This piece joins a walking robot's hip roll and yaw axes and swings ±30° about roll. Datum: where the roll axis (y, rearward) crosses the yaw axis (z, up).

- Roll drive: output face at y = 60, six M6 on Ø40, three Ø8 dowels on Ø37.8, one at the top. Its screws are driven from the front.
- Front support: a 12 mm pin in a 6001 bearing, y = -57 to -65.
- Yaw drive: Ø94, pilot Ø82, seated at z = -14, four M3 on Ø88.5 at 45°.
- Leg bearing: 60 × 76 × 8, z = -30 to -38, closed from below by a ring with eight M3 on Ø85 and a spigot Ø75.8, 1.2 long.
- Yaw stop at ±20°: two lugs on the drive's dog, 10 wide, reaching Ø80, corners rounded 2.5, z = -27 to -23.5, at 22.5° and 202.5° from x.
- A lead clip, one M3, on the side toward the other leg.

Stay within 65 mm of the roll axis; from y = 54.5 back, the piece turns in an Ø82 opening. Peaks: 160 Nm roll and pitch, 48 Nm yaw. 400 a year, left and right alike.

The pitch torque would tip a piece held only at the roll drive. A front lug with the pin, whose bearing is centred 121 mm ahead of the drive's face, turns 160 Nm into 1.3 kN there.

I mill it from 7075. A 7 mm floor separates the two yaw interfaces. Its 71 mm opening leaves a 2.5 mm shoulder above the leg bearing. The seat below is 9 mm deep for an 8 mm bearing, so the closing ring's spigot enters the last 1 mm and presses on the bearing, with 0.2 mm left open under the ring's face.

The yaw drive rests on two raised seats, which begin 27 mm either side of the middle. The gap between them, and two 7 mm holes in the lug, let a driver reach the roll drive's screws in the 6 mm back plate.

The yaw stops are bays cut into the floor. The flanks touch from 35.2 to 37.5 mm out, so at peak torque each lug presses with 48 / (2 × 0.0363) = 660 N. Both sides have a flat with an M3 thread, so one piece serves either leg.

The model, in FreeCAD:

```python
"""Cradle. Turns on the roll module's output and carries the yaw module and, under it, the bearing that the leg hangs on; a pin in its front lug runs in the pelvis."""

import math
import FreeCAD as App
import Part
from FreeCAD import Vector

RANGES = {"hip yaw": (-17, 17)}

LARGE_OUTPUT = (6, 40)  # screw, circle
LARGE_PIN = 8  # planet pin, which stands out of the output face as a driving dowel
LARGE_ORBIT = 0.7 * (12 + 42)  # circle of the planet pins
SMALL_DIAMETER = 94
SMALL_MOUNT = -8  # z of the mounting face
SMALL_BOLT_CIRCLE = 88.5
MODULE_PILOT = 82
THROUGH_ANGLE = 45
PLANETS = 3
OUTPUT_SCREWS = 6
PIN_PRESS = 0.02
PLAY = 0.04
LEAD_IN = 0.5  # the chamfer at the mouth of a seat
LEAD_CLIP = (1.5, 8, 11)  # wall, width, and its screw from the lead
CLEAR = {6: 6.6}  # ISO 273 medium
PITCH = {3: 0.5}
ROLL_FACE = 60
YAW_FACE = -22
CRADLE_TOP, CRADLE_FLOOR, CRADLE_WALL, CRADLE_LUG = -23, 7, 6, (-56, -48)
CRADLE_SEATS, CRADLE_FLAT, CLIP_Z = 27, 15, -22  # where the yaw module's two seats begin; half width of their flats, and height of the lead's clip on them
DOG, DOG_LUGS = (44, 18, 5), (4, 10, 58, 22.5)  # the yaw drive's dog: outside, bore, thickness; its lugs: count, width, reach, angle
STOP_BAY = (81.2, 2.2)
STOP_OVER = 3
ROLL_PIN = (11.99, 18)
YAW_BEARING = (60, 76, 8)
YAW_CLAMP = (94, 85, 4)


def polar(r, angle, centre=(0, 0)):
    return centre[0] + r * math.cos(math.radians(angle)), centre[1] + r * math.sin(math.radians(angle))


def circle_of(count, diameter, start=0):
    return [polar(diameter / 2, start + 360 * k / count) for k in range(count)]


def holes(axis, points, diameter, start, end):
    """Cylinders to cut along an axis between two coordinates; points are in (y, z), (x, z) or (x, y)."""
    low, length = min(start, end), abs(end - start)
    way = Vector(*[int(axis == a) for a in "xyz"])
    tools = []
    for a, b in points:
        base = {"x": Vector(low, a, b), "y": Vector(a, low, b), "z": Vector(a, b, low)}[axis]
        tools.append(Part.makeCylinder(diameter / 2, length, base, way))
    return tools


def tapped(axis, points, size, start, end):
    """Threaded blind holes, drilled three pitches deeper."""
    drilled = end + math.copysign(3 * PITCH[size], end - start)
    return holes(axis, points, size, start, end) + holes(axis, points, size - PITCH[size], end, drilled)


YAW_TOP = CRADLE_TOP - CRADLE_FLOOR  # of the bearing that carries the leg
YAW_LOW = YAW_TOP - YAW_BEARING[2]
CRADLE_FOOT = YAW_LOW - 1
DOG_FLOOR = YAW_FACE - DOG[2] - 0.5  # of the stop's bays, just clear of the dog


def cradle_ring(start, end):
    """Round the yaw module, with a flat on each side."""
    radius = SMALL_DIAMETER / 2 + 1
    x, y = polar(radius, 2 * math.degrees(math.atan(CRADLE_FLAT / radius)))
    edges = []
    for s in (1, -1):
        edges.append(Part.Arc(Vector(s * x, s * y, start), Vector(0, s * radius, start), Vector(-s * x, s * y, start)).toShape())
        # the middle of the flat touches the round foot
        side = [(x, y), (radius, CRADLE_FLAT), (radius, 0), (radius, -CRADLE_FLAT), (x, -y)]
        edges += Part.makePolygon([Vector(-s * a, s * b, start) for a, b in side]).Edges
    return Part.Face(Part.Wire(edges)).extrude(Vector(0, 0, end - start))


def cradle_seats(start, end):
    """The screws of the roll module are reached between them."""
    gap = Part.makeBox(2 * CRADLE_SEATS, 120, end - start + 2, Vector(-CRADLE_SEATS, -60, start - 1))
    return cradle_ring(start, end).cut(gap)


def stop_bays(start, end):
    """The dog's two long lugs swing in these, and their flanks meet the bays' ends."""
    (_, width, _, angle), (diameter, corner), turn = DOG_LUGS, STOP_BAY, RANGES["hip yaw"][1] + STOP_OVER
    radius = diameter / 2
    swing = turn + math.degrees(math.asin(width / 2 / radius))
    bays = []
    for middle in (angle, angle + 180):
        in0, in1 = [Vector(*polar(width / 2, middle + s * (turn + 90), polar(20, middle + s * turn)), start) for s in (-1, 1)]
        out0, out1 = [Vector(*polar(radius, middle + s * swing), start) for s in (-1, 1)]
        wire = Part.Wire([
            Part.LineSegment(in0, out0).toShape(),
            Part.Arc(out0, Vector(*polar(radius, middle), start), out1).toShape(),
            Part.LineSegment(out1, in1).toShape(),
            Part.LineSegment(in1, in0).toShape(),
        ])
        bay = Part.Face(wire).extrude(Vector(0, 0, end - start))
        corners = [e for e in bay.Edges if math.hypot(e.CenterOfMass.x, e.CenterOfMass.y) > radius - 0.01]
        bays.append(bay.makeFillet(corner, corners))
    return bays


top, mount, back, half, flat = CRADLE_TOP, YAW_FACE - SMALL_MOUNT, ROLL_FACE - CRADLE_WALL, LARGE_OUTPUT[1] / 2 + 6, SMALL_DIAMETER / 2 + 1
lug_start, lug_end = CRADLE_LUG

floor = cradle_ring(YAW_TOP, top).multiFuse([
    Part.makeBox(2 * half, ROLL_FACE, CRADLE_FLOOR, Vector(-half, 0, YAW_TOP)),
    Part.makeBox(34, -lug_start, CRADLE_FLOOR, Vector(-17, lug_start, YAW_TOP)),
]).removeSplitter()
corners = [e for e in floor.Edges
           if e.BoundBox.ZLength > CRADLE_FLOOR - 0.1
           and 30 < abs(e.CenterOfMass.y) < 47 and 1 < abs(e.CenterOfMass.x) < half + 1]
floor = floor.makeFillet(6.5, corners)

foot = Part.makeCylinder(flat, YAW_TOP - CRADLE_FOOT, Vector(0, 0, CRADLE_FOOT))
seats = cradle_seats(top, mount)

wall = Part.makeBox(2 * half, CRADLE_WALL, half - top, Vector(-half, back, top))
wall = wall.makeFillet(half - 1, [e for e in wall.Edges if abs(e.CenterOfMass.x) > half - 0.1 and e.CenterOfMass.z > half - 0.1])

profile = [(-17, top), (-17, -12), (-9, 10), (9, 10), (17, -12), (17, top), (-17, top)]
lug = Part.Face(Part.makePolygon([Vector(x, lug_start, z) for x, z in profile])).extrude(Vector(0, lug_end - lug_start, 0))
lug = lug.makeFillet(8, [e for e in lug.Edges if abs(e.CenterOfMass.x) > 8.9 and e.CenterOfMass.z > 9.9])

piece = floor.multiFuse([foot, *seats.Solids, wall, lug]).removeSplitter()

# the yaw module's pilot, the way through the floor and the bearing's seat
pilot, way, seat = MODULE_PILOT / 2, (YAW_BEARING[1] - 5) / 2, YAW_BEARING[1] / 2
profile = [
    (0, mount), (pilot + LEAD_IN, mount), (pilot, mount - LEAD_IN), (pilot, top),
    (way, top), (way, YAW_TOP),
    (seat, YAW_TOP), (seat, CRADLE_FOOT + LEAD_IN), (seat + LEAD_IN, CRADLE_FOOT), (0, CRADLE_FOOT), (0, mount),
]
bore = Part.Face(Part.makePolygon([Vector(0, r, z) for r, z in profile])).revolve(Vector(0, 0, 0), Vector(0, 0, 1), 360)
piece = piece.cut(bore)
for bay in stop_bays(DOG_FLOOR, top):
    piece = piece.cut(bay)

output_holes = circle_of(OUTPUT_SCREWS, LARGE_OUTPUT[1], 90 + 30)
cuts = holes("y", output_holes, CLEAR[LARGE_OUTPUT[0]], back, ROLL_FACE)
cuts += holes("y", circle_of(PLANETS, LARGE_ORBIT, 90), LARGE_PIN + PLAY, back, ROLL_FACE)
cuts += holes("y", [(0, 0)], ROLL_PIN[0] - PIN_PRESS, *CRADLE_LUG)
cuts += holes("y", [spot for spot in output_holes if spot[1] < -1], 7, *CRADLE_LUG)  # ways for the driver
cuts += tapped("z", circle_of(4, SMALL_BOLT_CIRCLE, THROUGH_ANGLE), 3, mount, mount - 6)
for s in (1, -1):
    # on the flat at the side s, which is the inner one in the other leg
    cuts += tapped("x", [(-s * LEAD_CLIP[2], CLIP_Z)], 3, s * flat, s * (flat - 5.5))
cuts += tapped("z", circle_of(8, YAW_CLAMP[1]), 3, CRADLE_FOOT, CRADLE_FOOT + 7)

result = piece.cut(cuts).removeSplitter()
Part.show(result)
```
